A drone's tail pod tilts about a fixed rod. The servo rides in the pod and turns itself against that rod; this piece joins the two.

Distances are along the rod from the propeller motor's axis, in mm. The servo's collar ends at 54.8. Its spline runs from there to 57.8, with 21 teeth, 4.8 over the tips and 4.25 at the roots. The rod is 3.98 across, starts at 61.5, and has a tapped M2 cross hole at 65.5. The pod's bush, with a flange 9.5 across, begins at 69.95 and leans its end thrust on this piece.

In the cold the pod, with its servo, slides up to 0.65 toward the ring along the rod. The servo must never take that thrust. Stall torque is 0.4 N m, and backlash spoils the steering. There is room 16 across. Each aircraft has two, so 80 a year.

It must hold fast to the rod and yet let the spline slide. I turn it from 6061, 9 mm across and 14.3 mm long, drill it from both ends and broach the spline.

On the servo's side there is 0.8 mm free both in front of the collar and beyond the spline's tip. The pod's 0.65 mm never closes that, so the spline carries torque only. At stall, 0.4 N m at 2.26 mm radius is 177 N on the teeth, or about 14 MPa over 2.2 mm of engagement. The broached profile is only 0.02 mm larger than the spline, to keep backlash small.

On the rod's side the bore is 4.05 mm, and an M2 screw passes a close 2.1 mm hole. It sees about 100 N at each side of the rod, or 48 MPa in shear. Its 3.8 mm head sits on a milled flat, 0.5 mm deep and so 4.1 mm wide, and 5 mm long. On the bare round it would touch along a line only and stand 0.4 mm clear at its sides; there it could work loose, and the hole's play would then give about 1.3° of backlash. The end face stops 0.05 mm short of the bush's flange and takes the pod's thrust.

The model, in OpenSCAD:

```openscad
// Servo coupler.

$fn = 96;

ROD_D = 4;
CROSS_HOLE = 2.1;  // close on the M2 screw, against backlash
SERVO_AT = 44;  // underside of its ears
SPLINE_TOP = 13.8;
// the usual 21T of micro servos, as snug as a servo's horn
SPLINE_D = 4.8;
SPLINE_ROOT_D = 4.25;
SPLINE_TEETH = 21;
SPLINE_PLAY = 0.02;
COUPLER_D = 9;
COUPLER_SPAN = [55.6, 69.9];
COUPLER_SCREW = 65.5;
HEAD_FLAT = 0.5;  // depth of the flat that seats the screw's head
HEAD_FLAT_L = 5;  // and its length
SPLINE_FLOAT = 0.8;  // the spline slides in the coupler by a cold pod's end play, and carries torque only
COUPLER_BORE = ROD_D + 0.05;  // for the rod
COUPLER_SOCKET = 4.2;  // for the spline before it is broached
BREAK = 0.4;  // twice the lead-in chamfers
SPLINE_FLOOR = SERVO_AT + SPLINE_TOP + SPLINE_FLOAT;
eps = 0.01;

low = COUPLER_SPAN[0];
high = COUPLER_SPAN[1];

// A piece turned about the axis z, from [diameter, height].
module turned(profile) {
    rotate_extrude()
        polygon([for (p = profile) [p[0] / 2, p[1]]]);
}

// Section of the servo's spline, grown by play.
module spline(play = 0) {
    polygon([
        for (k = [0 : 2 * SPLINE_TEETH - 1])
            let (r = ((k % 2 == 0 ? SPLINE_D : SPLINE_ROOT_D) + play) / 2)
            r * [cos(180 * k / SPLINE_TEETH), sin(180 * k / SPLINE_TEETH)]
    ]);
}

module blank() {
    turned([
        [0, low],
        [COUPLER_D - BREAK, low],
        [COUPLER_D, low + BREAK / 2],
        [COUPLER_D, high - BREAK / 2],
        [COUPLER_D - BREAK, high],
        [0, high]
    ]);
}

// The rod's bore, with the lead-in chamfers of both ends.
module bore() {
    turned([
        [0, low - eps],
        [COUPLER_SOCKET + BREAK + 2 * eps, low - eps],
        [COUPLER_SOCKET, low + BREAK / 2],
        [COUPLER_BORE, low + BREAK / 2],
        [COUPLER_BORE, high - BREAK / 2],
        [COUPLER_BORE + BREAK + 2 * eps, high + eps],
        [0, high + eps]
    ]);
}

module coupler() {
    difference() {
        blank();
        bore();

        // spline socket
        translate([0, 0, low - eps])
            linear_extrude(SPLINE_FLOOR - low + eps)
                spline(SPLINE_PLAY);

        // cross hole
        translate([0, 0, COUPLER_SCREW])
            rotate([0, 90, 0])
                cylinder(d = CROSS_HOLE, h = COUPLER_D + 2, center = true);

        // flat for the screw's head
        translate([COUPLER_D / 2 - HEAD_FLAT, -COUPLER_D / 2, COUPLER_SCREW - HEAD_FLAT_L / 2])
            cube([COUPLER_D, COUPLER_D, HEAD_FLAT_L]);
    }
}

coupler();
```
